In an eight-channel pipette, one wall closes the seal glands of eight barrels and takes their pickup force, 20 N each. Its lower face is the datum. The barrels bear on it with 8.7 mm flanges at 9 mm pitch, each with a gland 6.5 mm across, and 4 mm pistons pass through. The frame offers a 24 mm wide seat 12.5 mm behind the row, a shoulder 11 mm above the datum, and M2.5 threads 5.5 mm up, 9 mm off centre. Two 4 h6 guide rods must stand firmly in the wall, 18 mm off centre and 8 mm off the row on one diagonal. On the other diagonal, push rods with 6.6 mm springs and clips up to 7.3 mm across must pass when the barrels are removed. The barrels' holder sends M2.5 screws up 33 mm off centre and 8 mm off the row. Front housing posts, 7 mm across, come to 4.5 mm in front of the row, 27 mm off centre and 5.5 mm up, with their screws from behind.

All eight flanges should stand level, so one flat face carries them. I mill the wall from 6061-T6 bar, 73 x 25 x 11 mm, and cut the seal face, piston holes and rod seats in one set-up so that they agree.

The piston holes are 4.6 mm: 0.3 mm clear of the piston all round, yet small enough to cover the 6.5 mm glands. The guide rods are pressed into 3.97 mm holes over the full 11 mm, which keeps them upright. On the other diagonal, 7.4 mm holes let rods and clips through, so the barrels can come off as a unit.

The housing posts enter 7.4 mm side holes, which leave 1.8 mm on each face of the 11 mm wall. The cross holes for the frame's and housing's screws run between the pistons with only 0.8 mm of metal on either side, so their drilling needs care. The frame screws' heads sit in counterbores 3.8 mm deep.

The part in FreeCAD (millimetres):

```python
"""Seal wall."""

import FreeCAD as App
import Part
from FreeCAD import Vector

PITCH = 9  # pitch 9, for 96-well plates
ROW = [(k - 3.5) * PITCH for k in range(8)]
CHANNELS = [(y, 0) for y in ROW]
M25 = 2.5
M25_CLEAR = 2.8
BARREL_L = 72
BLOCK_W = 73
BLOCK_H = 25
SEAL_WALL_T = 11
ROD_Y, ROD_Z = 2 * PITCH, 8
RODS, GUIDES = ([(s * y, s * ROD_Z) for s in (1, -1)] for y in (ROD_Y, -ROD_Y))  # two diagonals, so that each pair acts on the axis
BLOCK_SCREWS = [(a * 33, b * ROD_Z) for a in (1, -1) for b in (1, -1)]
GUIDE_PRESS = 3.97
PISTON_HOLE, SPRING_HOLE = 4.6, 7.4  # springs and clips pass the wall: the barrels, their holder and the push rods come out as one, with the housing on
WALL_SCREW_D, WALL_SCREW_DEEP, POST_HOLE = 5, 3.8, 7.4
WALL_X = BARREL_L + SEAL_WALL_T / 2
WALL_SCREWS = [(WALL_X, s * PITCH) for s in (1, -1)]
POST_Z = 4.5  # where the front housing posts end, in front of the row
WALL_POSTS = [(WALL_X, s * 3 * PITCH) for s in (1, -1)]


def holes(places, d, z0, z1):
    return [Part.makeCylinder(d / 2, abs(z1 - z0), Vector(x, y, min(z0, z1))) for x, y in places]


top = BLOCK_H / 2
wall_screws, wall_posts = ([(y, BARREL_L - x) for x, y in places] for places in (WALL_SCREWS, WALL_POSTS))
wall = Part.makeBox(BLOCK_W, BLOCK_H, SEAL_WALL_T, Vector(-BLOCK_W / 2, -BLOCK_H / 2, 0))
wall = wall.cut(
    holes(CHANNELS, PISTON_HOLE, 0, SEAL_WALL_T)
    + holes(RODS, SPRING_HOLE, 0, SEAL_WALL_T)
    + holes(GUIDES, GUIDE_PRESS, 0, SEAL_WALL_T)
    + holes(BLOCK_SCREWS, M25, 0, SEAL_WALL_T)
)
cross_holes = (
    holes(wall_screws + wall_posts, M25_CLEAR, -top, top)
    + holes(wall_screws, WALL_SCREW_D, top - WALL_SCREW_DEEP, top)
    + holes(wall_posts, POST_HOLE, POST_Z, top)
)
wall = wall.cut([h.rotated(Vector(0, 0, 0), Vector(1, 0, 0), -90) for h in cross_holes])

result = wall.removeSplitter()
Part.show(result)
```
